A breaker's trip actuator stores its stroke in a spring and holds it by a magnet. The part wanted here is what the magnet holds and the spring throws. Distances run downward from the magnet's pole face, which is 14 mm across. A 5 mm steel plate with a 14 mm bore guides the part and returns the flux, 29 to 34 mm down. The spring, 20 mm outside and 16.4 mm inside, presses between that plate and a point 57.9 mm down, with 71 N when held; the magnet holds 160 N. On release the part travels 9 mm, stopped by a 3 mm cross pin landing on the plate, and strikes a lever that rests 67.9 mm down. A reset lever, 5.3 to 11.3 mm to one side of the axis, then lifts it back to the magnet; the lever's nose ends 59.9 mm down. 1000 a year.

The plunger must carry flux and slide, and it is round throughout, so it is turned from free-cutting mild steel and nickel plated against rust.

The body is 13.8 mm across, 0.2 mm under the guide's bore: loose enough to slide, close enough for the flux to cross. Its flat end meets the pole face, with only a 0.2 mm edge break so that little contact area is lost.

A 24 mm collar, 2 mm thick, starts 57.9 mm down. The spring presses on its upper side and the reset lever on its lower side, so one feature does both jobs.

Below it, a 6 mm tip with a rounded end stops 66.9 mm down, 1 mm short of the lever it strikes. The gap makes sure the magnet seats fully.

The cross hole is 18.5 mm down. Its 3 mm pin then has exactly 9 mm to fall before it meets the plate.

The model, in build123d:

```python
"""Plunger, as the magnet holds it; z runs up from the back of the actuator's frame, 20 mm above the pole face."""

from build123d import *

CASE_WALL = 6
TOP_Z = 222
MECH_T = 3
CROSS_PIN_D = 3
PADDLE_T = 5
COLLAR_Z = 132.5
SEAT_SPRING_H = 3.6  # the actuator's screws set it against disc springs of this height, which take the reset lever's overtravel; 4.8 high when free
ACTUATOR_Z = TOP_Z - CASE_WALL - SEAT_SPRING_H
ACTUATOR_GAP = 1
ACTUATOR_STROKE = 9
ACTUATOR_LEG = 49
MAGNET_T = 2
POLE_PIECE_D = 14
POLE_PIECE_L = 15
MAGNET_Z = -MECH_T - MAGNET_T
PLUNGER_D, PLUNGER_TIP_D, PLUNGER_TIP_R, COLLAR_D, COLLAR_T, EDGE_BREAK = POLE_PIECE_D - 0.2, 6, 2.5, 24, 2, 0.2
STOP_PIN_Z = ACTUATOR_STROKE + CROSS_PIN_D / 2 - ACTUATOR_LEG
LATCH_PIVOT = Vector(-88, 122)


def outline(*corners):
    """A polygon; a corner's third number is its radius."""
    corners = [tuple(corner) for corner in corners]
    with BuildSketch(mode=Mode.PRIVATE) as sketch:
        Polygon(*(corner[:2] for corner in corners), align=None)
        for corner in corners:
            if len(corner) > 2 and corner[2]:
                fillet(sketch.vertices().sort_by_distance((*corner[:2], 0))[0], corner[2])
    face = sketch.face()
    return face if face.normal_at().Z > 0 else -face


def holes(points, d, depth, plane=Plane.XY):
    """Holes square to a plane, to that depth on both sides of it."""
    with Locations(plane), Locations(*points):
        Cylinder(d / 2, 2 * depth, mode=Mode.SUBTRACT)


r, tip, rim = PLUNGER_D / 2, PLUNGER_TIP_D / 2, COLLAR_D / 2
face, collar, end = MAGNET_Z - POLE_PIECE_L, COLLAR_Z - ACTUATOR_Z, LATCH_PIVOT.Y + PADDLE_T / 2 + ACTUATOR_GAP - ACTUATOR_Z
with BuildPart() as part:
    armature = (0, face), (r - EDGE_BREAK, face), (r, face - EDGE_BREAK), (r, collar + COLLAR_T)
    revolve(Plane.XZ * outline(*armature, (rim, collar + COLLAR_T), (rim, collar), (tip, collar), (tip, end, PLUNGER_TIP_R), (0, end)), Axis.Z)
    holes([(0, STOP_PIN_Z)], CROSS_PIN_D, PLUNGER_D, Plane.XZ)

result = part.part
```
